- Corner post of a box conveyor's welded tower. It also carries one end of the beam that holds a filling chute.
- Datum: centre of the foot, 115 mm above the floor. X points along the tower, Y into it.
- Rails 50 mm square are welded on: on the +Y face at heights 25, 280, 1,290 and 1,760; on the +X face at 25 and 1,760.
- A 3 mm cap closes the top at 1,785; a castor plate is welded under the foot, small tabs to both inner faces.
- The chute beam butts on the +X face. Its end has M6 threads at Y 5, heights 555 and 595. A guard bar has one at Y 0, height 1,227.
- A clear guard is screwed to the −Y face with M6 at 715 and 945.
- The beam brings 200 N down and a 50 Nm twist about X.
- Indoor hall; 40 a year.

The post must take welded rails on two faces and screws on two, so I use square tube, 50 × 50 × 3 mm in S235, sawn to 1,782 mm and drilled. Even if it took the whole 50 Nm in bending, stress would be about 50,000 / 7,900 = 6 MPa. The size is set by matching the 50 mm rails.

The beam and bar have threads in their ends, so their screws must start inside the post. Each gets a 9 mm hole in the +X wall and a 16 mm hole opposite for head and key. The 9 mm hole leaves an M6 screw 1.5 mm all round for welding errors.

A 3 mm wall holds only three turns of M6. The guard's two places are therefore 9 mm holes for rivet nuts. A 4 mm vent is drilled 150 mm up.

The model, in CadQuery:

```python
"""Chute post."""

import cadquery as cq

SIDES = -1, 1
CLEAR = {3: 3.4, 4: 4.5, 5: 5.5, 6: 6.6, 8: 9, 10: 11}
RIVET_NUT = {5: (7, 10), 6: (9, 12)}  # hole, length as set
TUBE, TUBE_WALL, TUBE_R, VENT_D, VENT_AT, ACCESS_D = 50, 3, 5, 4, 150, 16
HALF = TUBE / 2
TOWER_W, TOWER_H, FRAME_Z = 900, 1900, 115
POST_Y = TOWER_W / 2 - HALF
IN_Y = POST_Y - HALF
CAP_T = 3
POST_L = TOWER_H - CAP_T - FRAME_Z
PROFILE = 40
BEAM_Y, BEAM_Z, BAR_Z = -IN_Y - PROFILE / 2, 690, 1342
BEAM_BOLTS = [BEAM_Z + s * PROFILE / 2 for s in SIDES]
CRANK_GUARD_SCREWS = (830, 1060)


def tube(length):
    """A length of frame tube from the plane on, with the vent that welding needs."""
    bore = TUBE - 2 * TUBE_WALL
    inside = cq.Workplane("XY").rect(bore, bore).extrude(length).edges("|Z").fillet(TUBE_R - TUBE_WALL)
    vent = cq.Workplane("YZ", origin=(-HALF, 0, VENT_AT)).circle(VENT_D / 2).extrude(TUBE_WALL)
    return (
        cq.Workplane("XY")
        .rect(TUBE, TUBE)
        .extrude(length)
        .edges("|Z")
        .fillet(TUBE_R)
        .cut(inside)
        .cut(vent)
    )


def bolt_ways(piece, points):
    """Holes for screws that bear inside a tube's wall at points, and for their heads in the wall across."""
    # M6 has 1.5 all round, to take up the welding's scatter
    screws = cq.Workplane("YZ", origin=(HALF, 0, 0)).pushPoints(points).circle(CLEAR[8] / 2).extrude(-TUBE_WALL)
    heads = cq.Workplane("YZ", origin=(-HALF, 0, 0)).pushPoints(points).circle(ACCESS_D / 2).extrude(TUBE_WALL)
    return piece.cut(screws).cut(heads)


post = tube(POST_L)
post = bolt_ways(post, [(BEAM_Y + POST_Y, z - FRAME_Z) for z in BEAM_BOLTS] + [(0, BAR_Z - FRAME_Z)])

# walls too thin to tap
nut_holes = (
    cq.Workplane("XZ", origin=(0, -HALF, 0))
    .pushPoints([(0, z - FRAME_Z) for z in CRANK_GUARD_SCREWS])
    .circle(RIVET_NUT[6][0] / 2)
    .extrude(-TUBE_WALL)
)
post = post.cut(nut_holes)

result = post
```
